A clear plastic dome, 99 mm across with a 1 mm wall, covers a quadcopter's flight board and needs a base that is bonded to it and comes off with it. From the dome's centre (x sideways, y aft, mm), M3 studs stand at (0, -44.5), inside the dome, and at (±20, 52), outside it; each has a nut 4 mm high on the deck for the base to rest on, and only the two rear studs can be reached with the dome in place. A fixed bridge crosses over the dome's front, from y = -50 to -31, with its underside 60 mm above the deck. The board's corners sweep 37 mm from the centre, leads and cooling air must pass underneath, and 200 are wanted a year.

The dome's thin rim needs a stiff, flat seat that glue holds. I rout a ring from 3 mm ABS sheet, which bonds well and needs no mould. Outline, groove and holes are all cut from one side.

The ring runs from 44 to 52.5 mm radius, so the board's 37 mm corners clear it. A groove 1.2 mm deep, from 47.5 to 49.7 mm radius, takes the rim. It fits closely outside, to centre the dome, and has 1 mm spare inside for glue and for uneven formed edges.

At the front a 9 mm lug reaches inward over the stud. It only locates the ring, since no nut could be turned there. At the rear a tab reaches 60 mm aft and takes both outer studs, where two nuts hold everything down. Undo those two and the cover lifts 8 mm to clear its studs, then draws up and aft from under the bridge. The ring lies flat on the three deck nuts, which leaves the 4 mm gap for leads and air.

The model, in CadQuery:

```python
"""Dome ring."""

import math
import cadquery as cq

CLEAR_M3 = 3.2
TAIL_W = 50
RING_BOLT = (20, 108)
DOME_Y = 56
DOME_R = 49.5
RING_OUTER, RING_INNER, RING_T, RING_REBATE = 52.5, 44, 3, 1.2
RING_LUG_Y, RING_LUG_D = 11.5, 9    # a stud inside the dome locates the ring's front


def polar(radius, angle):
    return radius * math.cos(math.radians(angle)), radius * math.sin(math.radians(angle))


def both(*points):
    """Each point, then its mirror image across the craft's centre line."""
    return [(side * x, y) for x, y in points for side in (1, -1)]


def symmetric(half):
    return [*half, *[(-x, y) for x, y in reversed(half)]]


RING_GROOVE = (DOME_R - 2, DOME_R + 0.2)
RING_LUG = (0, RING_LUG_Y - DOME_Y)


def ring_plate():
    tab_y = RING_BOLT[1] - DOME_Y + 8
    tab = (
        cq.Workplane("XY")
        .polyline(symmetric([polar(RING_OUTER, 30), (TAIL_W / 2 - 0.5, tab_y)]))
        .close()
        .extrude(RING_T)
        .edges("|Z and >Y")
        .fillet(4)
    )
    bore = cq.Workplane("XY").circle(RING_INNER).extrude(RING_T)
    lug = cq.Workplane("XY").center(*RING_LUG).circle(RING_LUG_D / 2).extrude(RING_T)
    return (
        cq.Workplane("XY")
        .circle(RING_OUTER)
        .extrude(RING_T)
        .union(tab)
        .cut(bore)
        .union(lug)
        .edges("|Z")
        .filter(lambda e: abs(math.hypot(e.Center().x, e.Center().y) - RING_INNER) < 0.01 and e.Center().y < -1)
        .fillet(2)
    )


result = (
    ring_plate()
    .faces(">Z")
    .workplane(origin=(0, 0, RING_T))
    .circle(RING_GROOVE[1])
    .circle(RING_GROOVE[0])
    .cutBlind(-RING_REBATE)
    .faces(">Z")
    .workplane(origin=(0, 0, RING_T))
    .pushPoints([RING_LUG, *[(x, y - DOME_Y) for x, y in both(RING_BOLT)]])
    .hole(CLEAR_M3)
)
```
